A robot's cables rise through its turning axis inside a fixed tube, which also keeps the gear grease in. Heights are from the base's ceiling, upward.

- The ceiling has a 70 H7 bore and, on its underside, four M5 threads on an 86 mm circle at 45°. Other screw heads leave a 120 mm circle free.
- From 25 to 75 mm the tube passes a fixed reducer bore, 70 H7. Grease must not creep down there.
- From 75 to 135 mm a sleeve of 72 mm bore turns round it.
- A 70 × 90 × 10 rotary seal is already in place when the tube comes in from below; its lip runs at 140 mm, at up to 0.12 m/s.
- The turning deck closes in at 150 mm.
- A plastic liner, 59.7 mm outside, enters from below. Two M4 screws on the same 86 mm circle, at 0° and 180°, hold its flange.
- 600 a year.

The tube has to fit two bores, carry a seal lip and leave room for the liner. It is turned from thick-walled C45 tube, which saves the 3.4 kg that a 60 mm bore would cost in solid bar. The flange still makes it wasteful: of at least 6.1 kg of tube, 100 mm across, about 4.7 kg become chips.

The outside is 69.96 mm: a sliding fit in both 70 mm bores, and 1 mm clear of the turning sleeve. The wall is 5 mm. An O-ring groove, 66.8 mm across and centred 45 mm up, lies inside the reducer's bore and stops the grease; 3.4 mm of wall remains under it.

The seal decides the steel. A rotary seal wants a track of at least 45 HRC, about 430 HB, or the lip wears a groove and lets grease out; plain S235 has about 120 HB and too little carbon to harden so far. C45 does, at the price of one more operation: from 130 mm up to the taper, the track is induction-hardened to at least 45 HRC, about 1 mm deep. It is ground after that, because hardening warps the tube a little. The top 6 mm taper by 2 mm in radius, so that the nose opens the lip as the tube comes up. The taper starts at 143 mm, above the lip's running line. The tube ends at 149 mm, 1 mm short of the deck.

The flange is 100 mm across and 5 mm thick, inside the free circle. It has four clearance holes for the M5 screws and two M4 threads for the liner. Both bore mouths are chamfered.

The model, in CadQuery:

```python
"""Cable tube."""

import cadquery as cq

LEAD_IN = 0.5  # chamfer on seats, spigots and shaft ends
SLIP = 0.04

CYCLOID_BORE = 70
THIN_GROOVE = (1.6, 2.5)
TUBE_BORE, TUBE_FLANGE, TUBE_LENGTH, TUBE_RING_AT, TUBE_NOSE = 60, 100, 149, 45, (2, 6)
TUBE_GRIP = 5  # thickness of the flange
SCREW_CIRCLE = 86
TUBE_SCREW_CLEARANCE = 5.5  # M5
GUIDE_SCREW_THREAD = 4  # M4

TUBE_GROOVE = (CYCLOID_BORE - 2 * THIN_GROOVE[0], TUBE_RING_AT - THIN_GROOVE[1] / 2, TUBE_RING_AT + THIN_GROOVE[1] / 2)


def cable_tube_section():
    """Its tapered nose opens the seal's lip."""
    bore, flange, radius = TUBE_BORE / 2, TUBE_FLANGE / 2, (CYCLOID_BORE - SLIP) / 2
    floor, start, end = TUBE_GROOVE
    return [
        (bore + LEAD_IN, -TUBE_GRIP),
        (flange - LEAD_IN, -TUBE_GRIP),
        (flange, -TUBE_GRIP + LEAD_IN),
        (flange, -LEAD_IN),
        (flange - LEAD_IN, 0),
        (radius, 0),
        (radius, start),
        (floor / 2, start),
        (floor / 2, end),
        (radius, end),
        (radius, TUBE_LENGTH - TUBE_NOSE[1]),
        (radius - TUBE_NOSE[0], TUBE_LENGTH),
        (bore + LEAD_IN, TUBE_LENGTH),
        (bore, TUBE_LENGTH - LEAD_IN),
        (bore, -TUBE_GRIP + LEAD_IN),
    ]


# Of C45; the seal's track, from 130 up to the taper, is induction-hardened to at least 45 HRC and then ground
tube = (
    cq.Workplane("XZ")
    .polyline(cable_tube_section())
    .close()
    .revolve(360, (0, 0), (0, 1))
    .faces("<Z")
    .workplane(origin=(0, 0, -TUBE_GRIP))
    .polarArray(SCREW_CIRCLE / 2, 45, 360, 4)
    .hole(TUBE_SCREW_CLEARANCE, TUBE_GRIP)
    .faces("<Z")
    .workplane(origin=(0, 0, -TUBE_GRIP))
    .polarArray(SCREW_CIRCLE / 2, 0, 360, 2)
    .hole(GUIDE_SCREW_THREAD, TUBE_GRIP)
)

result = tube
```
